A belt drive on the right side of a robot's shoulder needs a removable cover that keeps fingers out and looks tidy, 1,200 a year, indoors. It sits on a flat cast rim that follows two lobes, one of 57.5 mm radius round the upper pulley and one of 49.5 mm round a point 92 mm behind and 71 mm below it. From the upper pulley's axis, forward and up, the rim has M4 threads at (−32.8, 39.1), (32.8, −39.1), (−121.5, −41.5) and (−69, −108) mm; the pulleys stand 11 mm above the rim, and nothing may project more than 25 mm. At (−92, −120.5) mm the rim has a pocket 9 mm across and 0.6 mm deep, to clear the stub of the cover's gate.

The cover carries no load, so it is ABS with a 2 mm wall. Moulding gives the lobed shape, the screw seats and the finished surface in one shot.

It is 14 mm high, which leaves 12 mm inside and 1 mm over the pulleys. The sides lean in by 7.5 mm over that height and the top edge is rounded to 4 mm, so the part leaves the mould easily and its top edge doesn't catch sleeves. The screw pockets cut through that rounded edge and would leave sharp mouths in the top and side, so these are rounded to 0.5 mm.

Each M4 head sits in a pocket 9.6 mm wide on a 3 mm floor, well below the cover's top. The pockets run out through the side wall and widen upward, so a plain two-plate mould forms them without slides. Their walls are thinned to about 1.7 mm and the inside corners are rounded, to limit sink marks and cracking. The gate is under the rim, at the casting's 0.6 mm pocket, so its stub is out of sight and doesn't lift the cover if it is trimmed shorter than that.

The model, in CadQuery:

```python
"""Right shoulder cover.

x points forward, y up and z outward from the rim, which lies on z = 0. The upper pulley's axis is at J2_AT, not at the origin.
"""

import math
import cadquery as cq

J2_AT = (100, 320)
CLEAR = {4: 4.5}
CENTRE = (0, 0)


def polar(r, angle, at=CENTRE):
    return at[0] + r * math.cos(math.radians(angle)), at[1] + r * math.sin(math.radians(angle))


def bearing_to(a, b):
    return math.degrees(math.atan2(b[1] - a[1], b[0] - a[0]))


def slot(a, b, width):
    return [(*a, width / 2), (*b, width / 2)]


def section(level, shape, inset=0):
    """The face of a shape at a level, shrunk by inset."""
    normals = [bearing_to(a, b) - math.degrees(math.acos((a[2] - b[2]) / math.dist(a[:2], b[:2])))
               for a, b in zip(shape, shape[1:] + shape[:1])]
    runs = []
    for (u, v, r), first, last in zip(shape, normals[-1:] + normals, normals):
        sweep = (last - first) % 360 if r > 0 else -((first - last) % 360)
        runs.append([cq.Vector(*polar(r - inset, first + sweep * k / 2, (u, v))) for k in range(3)])
    edges = [edge for run, following in zip(runs, runs[1:] + runs[:1])
             for edge in (cq.Edge.makeThreePointArc(*run), cq.Edge.makeLine(run[2], following[0]))]
    return cq.Face.makeFromWires(cq.Wire.assembleEdges(edges)).moved(cq.Location((0, 0, level)))


def tapered(shape, *levels):
    """A loft of one shape through (level, inset) pairs."""
    return cq.Solid.makeLoft([section(level, shape, inset).outerWire() for level, inset in levels], True)


COVER_H = 14
COVER_WALL = 2
MOUTH_R = 0.5  # on the mouths of the screw pockets
LOBES = [(*J2_AT, 57.5), (6, 350.5, -39.2), (24, 268, 45), (8, 249, 49.5), (38, 256, 41), (110, 224, -37)]
LOBE_TURN = 40  # the two upper cover screws lie square to this line
SHOULDER_SCREWS = [(*polar(51, LOBE_TURN + a, J2_AT), LOBE_TURN + a) for a in (90, 270)] + [(-21.5, 278.5, 133), (31, 212, 302)]
SCREW = 4
POCKET = 9.6
SEAT = 3


def creases(form):
    """The sharp proud edges of a form above the rim."""
    solid = form.val()

    def proud(edge):
        if edge.BoundingBox().zmax <= 0.5:
            return False
        middle = edge.positionAt(0.5)
        a, b = [face.normalAt(middle) for face in edge.ancestors(solid, "Face").Faces()]
        return (math.degrees(a.getAngle(b)) > 15
                and not solid.isInside(middle + (a - b).normalized() * 0.05))

    return form.edges().filter(proud)


def crowned(shape, height, lean, edge, wall):
    """A low dome with leaning sides and a rounded edge; with a wall, the room inside it."""
    slope, low = lean / height, -1 if wall else 0
    inset = wall * math.hypot(1, slope)
    dome = tapered(shape, (low, inset + slope * low), (height - wall, inset + slope * (height - wall)))
    return cq.Workplane(obj=dome.clean()).faces(">Z").edges().fillet(edge - wall)


pockets = [slot((u, v), polar(25, way, (u, v)), POCKET) for u, v, way in SHOULDER_SCREWS]

# The outside of the cover with its screw pockets
outside = crowned(LOBES, COVER_H, 7.5, 4, 0)
for pocket in pockets:
    outside = outside.cut(tapered(pocket, (SEAT, 0), (40, -1)))
outside = creases(outside).fillet(MOUTH_R)  # only the pockets' mouths are still sharp here

# The room inside it; the screws' pockets meet the wall in a radius
room = crowned(LOBES, COVER_H, 7.5, 4, COVER_WALL)
for pocket in pockets:
    room = room.cut(tapered(pocket, (-2, -0.8 * COVER_WALL), (40, -0.8 * COVER_WALL - 1.1)))
for u, v, _ in SHOULDER_SCREWS:
    room = (
        creases(room)
        .filter(lambda e: math.dist((u, v), e.positionAt(0.5).toTuple()[:2]) < 1.5 * POCKET)
        .fillet(0.45 * COVER_WALL)
    )

# The pins that form its holes
r = CLEAR[SCREW] / 2
pins = (
    cq.Workplane("XY")
    .pushPoints([(u, v) for u, v, _ in SHOULDER_SCREWS])
    .eachpoint(lambda loc: cq.Solid.makeCone(r + 0.06, r, SEAT).moved(loc))
)

result = outside.cut(room).cut(pins)
```
